An encoder rides on the rear end of a motor shaft in its own bearings. Its body must not turn, but it has to follow the shaft: about 0.1 mm along the axis as the motor warms, and slight run-out sideways. Design the link between body and motor, 12,000 a year.

Heights are from the motor's rear pad, positions from the shaft axis. The pad has two M3 threads at x = ±38 mm. The encoder has two M3 threads in feet that end at 5 mm height, at x = 10 mm, y = ±23.5 mm; its body is otherwise above 7.5 mm, except for a central boss 29.5 mm across. The fitter must be able to turn the encoder by 4 degrees each way before clamping it. A cover leaves a radius of 43 mm. Only bearing drag acts as torque, but any twist reads as a position error.

The link must be stiff in turning and soft in every other direction, so I bend it from 0.3 mm spring strip, 301 stainless, pierced and blanked in one die.

A flat ring with a 31 mm bore clears the boss. Two arms, 2 mm wide and about 25 mm long between root and eye, carry the encoder's feet. They give along the axis: 12EI/L³ is about 0.6 N/mm each, so 0.1 mm loads the bearings with only about 0.12 N. Two legs, 13 mm wide, drop to the pad and flex along x, while their width resists twist.

The feet turn outward to 42 mm, inside the cover. Each has a curved slot, 3.4 mm wide on the 38 mm radius, that allows 4 degrees each way for setting the angle.

The part in build123d (millimetres):

```python
"""Encoder coupling. Stiff in turning; its legs give along x, its arms along y and z. z = 0 is the underside of the plate."""

from build123d import *

M3_CLEAR = 3.4
COUPLING_T, COUPLING_H, COUPLING_BEND, COUPLING_BODY, COUPLING_BORE = 0.3, 5, 1.2, (48, 38), 31
COUPLING_EYE, COUPLING_EYE_D, COUPLING_ARM_W, COUPLING_ROOT_W = (10, 23.5), 7, 2, 5
COUPLING_LEG_X, COUPLING_LEG_W, COUPLING_FOOT_X, HOLDER_SCREW_CIRCLE, HOLDER_SWING = 33, 13, 42, 76, 4
OUTWARD = (Align.MIN, Align.CENTER)
COUPLING_EYES = [(COUPLING_EYE[0], side * COUPLING_EYE[1]) for side in (1, -1)]


def coupling_plate():
    """The flat middle of the coupling: a stiff ring, and two slender arms that end in eyes."""
    edge = COUPLING_EYE[1] + COUPLING_ARM_W / 2
    with BuildSketch() as sketch:
        Rectangle(*COUPLING_BODY)
        with Locations((-COUPLING_BODY[0] / 2, 0)):
            Rectangle(COUPLING_ROOT_W, 2 * edge, align=OUTWARD)
        with Locations(*COUPLING_EYES):
            Rectangle(COUPLING_EYE[0] + COUPLING_BODY[0] / 2, COUPLING_ARM_W, align=(Align.MAX, Align.CENTER))
            Circle(COUPLING_EYE_D / 2)
        Rectangle(2 * (COUPLING_LEG_X - COUPLING_T - COUPLING_BEND), COUPLING_LEG_W)
        fillet(sketch.vertices().filter_by(lambda v: abs(v.X) < COUPLING_BODY[0] / 2 + 1 and v.X != COUPLING_EYE[0] + COUPLING_EYE_D / 2), 1)
        Circle(COUPLING_BORE / 2, mode=Mode.SUBTRACT)
        with Locations(*COUPLING_EYES):
            Circle(PLAIN_WASHERS[3][0] / 2, mode=Mode.SUBTRACT)
    return sketch.sketch


def coupling_foot():
    """The foot on +x, with the slot in which the zero angle is set."""
    start = COUPLING_LEG_X + COUPLING_BEND
    with BuildSketch() as sketch:
        with Locations((start, 0)):
            Rectangle(COUPLING_FOOT_X - start, COUPLING_LEG_W, align=OUTWARD)
        fillet(sketch.vertices().group_by(Axis.X)[-1], 2)
        SlotArc(Edge.make_circle(HOLDER_SCREW_CIRCLE / 2, start_angle=-HOLDER_SWING, end_angle=HOLDER_SWING), M3_CLEAR, mode=Mode.SUBTRACT)
    return sketch.sketch


PLAIN_WASHERS = {3: (3.2, 7, 0.5), 4: (4.3, 9, 0.8)}  # ISO 7089

t, r, x, low = COUPLING_T, COUPLING_BEND, COUPLING_LEG_X, COUPLING_T - COUPLING_H
with BuildPart() as leg:
    with BuildSketch(Plane.XZ):
        with BuildLine():
            for inner, outer, rise in ((x - t, r, 0), (x, r + t, t)):
                top = JernArc((x - t - r, rise), (1, 0), outer, -90)
                Line(top @ 1, (inner, low + t + r))
                JernArc((inner, low + t + r), (0, -1), 2 * r + t - outer, 90)
            Line((x - t - r, 0), (x - t - r, t))
            Line((x + r, low), (x + r, low + t))
        make_face()
    extrude(amount=COUPLING_LEG_W / 2, both=True)
    extrude(Pos(0, 0, low) * coupling_foot(), amount=t)
with BuildPart() as coupling:
    extrude(coupling_plate(), amount=t)
    with PolarLocations(0, 2):
        add(leg.part)

result = coupling.part
```
